A position sensor's spindle must follow a motor shaft exactly, though their axes may lie 0.04 mm apart. The shaft's end face is the datum. It is 24 mm across and has a slot 6 mm wide and 3.5 mm deep, with a 4.2 mm hole on the axis to 9.5 mm depth. A 60° centre, 11 mm across at the face, widens this hole down to 5.9 mm depth. The spindle's face, 22 mm across, stands 3 mm away and has the same slot, turned by 90°. The link between them turns at up to 3,000 rpm, passes about 15 N mm when the motor accelerates hardest, and may have no backlash. It runs dry at about 100 °C. It must stay centred on the shaft while the sensor is off. Yearly need: 30,000.

Two crossed tongues on a small web let the axes lie apart and still turn together. A plain tongue needs clearance to slide, and clearance is backlash. So only one flank is solid. The other is split into two prongs, 0.8 mm thick, whose pads stand 0.1 mm over the slot's width. Each presses with about 2 N and keeps the solid flank seated at 15 N mm, also as it wears.

The part is moulded in PPS with 40 % glass, a grade with PTFE. It stays stiff at 100 °C and slides dry on steel.

The tongues are 21 mm long, to spread the load within the 22 mm spindle, and have lead-ins for blind fitting. The web is 2 mm thick, which leaves 0.5 mm to each face for the shaft to move lengthwise. A 3.8 mm pin, 5 mm long, enters the shaft's hole and centres the slider. It reaches 8 mm deep, so that its last 2.1 mm lie in the straight hole below the 60° centre. A cored hole from the other side avoids a thick middle.

The part in CadQuery (millimetres):

```python
"""Oldham slider. z = 0 is the web's face toward the shaft, 0.5 mm from the shaft's end face; z points to the spindle."""

from math import radians, tan
import cadquery as cq

EDGE = 0.5  # lead-in chamfers
SLIDER_WEB = 7
SLIDER_T = 2
SLIDER_CORE = (2.5, 8)
TONGUE_W, TONGUE_L, TONGUE_H = 6, 21, 3.5  # the slots are as wide and as deep
PRONG_T, PRONG_SLIT, PRONG_CLEAR, PRONG_PAD, PRONG_GRIP = 0.8, 1, 0.2, 1.2, 0.1
PIP = (3.8, 5)


def lean(height, angle):
    return abs(height) * tan(radians(angle))


def boss(d, z0, z1, angle, blend):
    """A drafted boss or core pin from z0 to z1, d across at z1, where it is rounded."""
    profile = (
        cq.Sketch()
        .polygon([(0, z1), (d / 2, z1), (d / 2 + lean(z1 - z0, angle), z0), (0, z0), (0, z1)])
        .vertices(cq.selectors.NearestToPointSelector((d / 2, z1, 0)))
        .fillet(blend)
    )
    return cq.Workplane("XZ").placeSketch(profile).revolve(360, (0, 0, 0), (0, 1, 0))


def tongue():
    """One flank is solid and carries the torque. Two prongs press it on its slot's flank with 2 N each, which leaves no backlash up to 30 N mm and takes up wear."""
    half, back = TONGUE_W / 2, TONGUE_W / 2 - PRONG_CLEAR
    bar = cq.Workplane("XY", origin=(0, -half, 0)).box(
        TONGUE_L, half + back, TONGUE_H, centered=(True, False, False)
    )
    pads = (
        cq.Workplane("XY", origin=(0, back, 0))
        .rarray(TONGUE_L - PRONG_PAD, 1, 2, 1)
        .box(PRONG_PAD, PRONG_CLEAR + PRONG_GRIP, TONGUE_H, centered=(True, False, False))
    )
    slits = (
        cq.Workplane("XY", origin=(0, back - PRONG_T - PRONG_SLIT / 2, 0))
        .rarray(TONGUE_L, 1, 2, 1)
        .slot2D(TONGUE_L - SLIDER_WEB, PRONG_SLIT)
        .extrude(TONGUE_H)
    )
    bar = bar.union(pads).cut(slits)
    # Lead-ins
    for flank in (half + PRONG_GRIP, -half):
        bar = bar.cut(
            cq.Workplane("YZ")
            .polyline([
                (flank, TONGUE_H - EDGE),
                (flank, TONGUE_H),
                (flank - (EDGE if flank > 0 else -EDGE), TONGUE_H),
            ])
            .close()
            .extrude(TONGUE_L, both=True)
        )
    return bar


tip = -TONGUE_H - PIP[1]
slider = (
    cq.Workplane("XY")
    .box(SLIDER_WEB, SLIDER_WEB, SLIDER_T, centered=(True, True, False))
    .edges("|Z")
    .fillet(0.5)
    .union(tongue().translate((0, 0, SLIDER_T)))
    .union(tongue().rotate((0, 0, 0), (1, 0, 0), 180).rotate((0, 0, 0), (0, 0, 1), 90))
    .union(boss(PIP[0] - 2 * lean(PIP[1], 0.5), -1, tip, 0.5, 1.2))
    .cut(boss(SLIDER_CORE[0], SLIDER_T + TONGUE_H + 1, SLIDER_T + TONGUE_H - SLIDER_CORE[1], 1, 0.5))
)

result = slider
```
